This is one leg of a two-legged sliding handle on a stair climber; left and right legs are the same part.

- It slides in an upright guide, 26 × 26 mm inside. Heights below are from the guide's upper end.
- Travel: 450 mm, locked every 50 mm.
- On the left leg an M8 stud enters from the left, 55 mm below, and must lock. On the right leg an identical stud enters from the right and only clamps.
- An M5 screw reaches in from the rear, 25 mm below, and must stop the leg at both ends of travel.
- The handlebar's centre is 45 mm above when the handle is down. The leg's upper end is 60 mm above.
- Each leg takes 200 N, pulled to the rear at the bar.
- Rain, and rough use by many hands. 600 a year.

The leg is a length of 25 × 25 × 1.5 mm S235 tube, which leaves 0.5 mm a side in the guide and welds to the handlebar. At 605 mm long it keeps 95 mm in the guide when fully out.

Ten 8.5 mm holes at 50 mm pitch go in the left wall only. The left leg's stud drops into them; the right leg's stud meets a plain wall and clamps there. One part therefore serves both sides.

A 6.2 mm slot in the rear wall runs past the M5 screw and ends the travel at 0 and 450 mm.

Fully out, the bar is 495 mm above the guide, so each leg sees 200 × 495 = 99 N m at the guide's mouth. The slot passes there and lowers the section modulus from 989 to about 822 mm³. The stress is 120 MPa, about half the yield.

The part in build123d (millimetres):

```python
"""Handle tube, with its lower end at z = 0, x to the right and y to the rear.

SLIDE_KNOB_Z, SLIDE_STOP_Z, HANDLE_FOOT and HANDLE_TOP are heights above the climber's deck with the handle down; the guide's upper end is at 800 there.
"""

import math
from build123d import *

X, Y, Z = Vector(1, 0, 0), Vector(0, 1, 0), Vector(0, 0, 1)
UP = (Align.CENTER, Align.CENTER, Align.MIN)


def tan(angle):
    return math.tan(math.radians(angle))


HANDLE_TRAVEL = 450
HANDLE_STEP = 50
THIN25 = (25, 25, 1.5)
CLEAR = {3: 3.4, 4: 4.5, 5: 5.5, 6: 6.6, 8: 8.5, 10: 10.5, 12: 12.5}  # clearance holes
STOP_SLOT = 6.2
SLIDE_KNOB_Z = 745
SLIDE_STOP_Z = 775
HANDLE_FOOT = 255
HANDLE_TOP = 860


def place(origin, z_dir=Z, x_dir=None):
    """A location whose z points along z_dir."""
    return Plane(origin, x_dir or (Y if abs(Vector(z_dir).X) > 0.99 else X), z_dir).location


def box_tube(section, length, start=0, end=0):
    """Sawn tube along z; start and end are mitres across its width."""
    w, h, wall = section
    with BuildPart() as tube:
        with BuildSketch(Plane.XY.offset(-w)):
            RectangleRounded(w, h, wall + 1)
            RectangleRounded(w - 2 * wall, h - 2 * wall, 1, mode=Mode.SUBTRACT)
        extrude(amount=length + 2 * w)
        split(bisect_by=Plane((0, 0, 0), z_dir=(-tan(start), 0, 1)), keep=Keep.TOP)
        split(bisect_by=Plane((0, 0, length), z_dir=(-tan(end), 0, 1)), keep=Keep.BOTTOM)
    return tube.part


def pierce(tube, holes):
    """The tube with holes (x, y, z, way, d) drilled from a point of its middle outwards through one wall."""
    with BuildPart() as drilled:
        add(tube)
        for x, y, z, way, d in holes:
            with Locations(place((x, y, z), way)):
                Cylinder(d / 2, 40, align=UP, mode=Mode.SUBTRACT)
    return drilled.part


def slotted(tube, x, start, end, width, way):
    """The tube with a milled slot along it, in the wall that faces way."""
    with BuildPart() as milled:
        add(tube)
        with BuildSketch(Plane((x, 0, (start + end) / 2), Z, way)):
            SlotCenterToCenter(end - start, width)
        extrude(amount=40, mode=Mode.SUBTRACT)
    return milled.part


HANDLE_SLOT = (SLIDE_STOP_Z - HANDLE_FOOT - HANDLE_TRAVEL + 0.5, SLIDE_STOP_Z - HANDLE_FOOT - 0.5)

heights = [(0, 0, SLIDE_KNOB_Z - HANDLE_FOOT - out, -X, CLEAR[8]) for out in range(0, HANDLE_TRAVEL + 1, HANDLE_STEP)]  # the left knob's stud locks in one of these

result = slotted(pierce(box_tube(THIN25, HANDLE_TOP - HANDLE_FOOT), heights), 0, *HANDLE_SLOT, STOP_SLOT, Y)
```
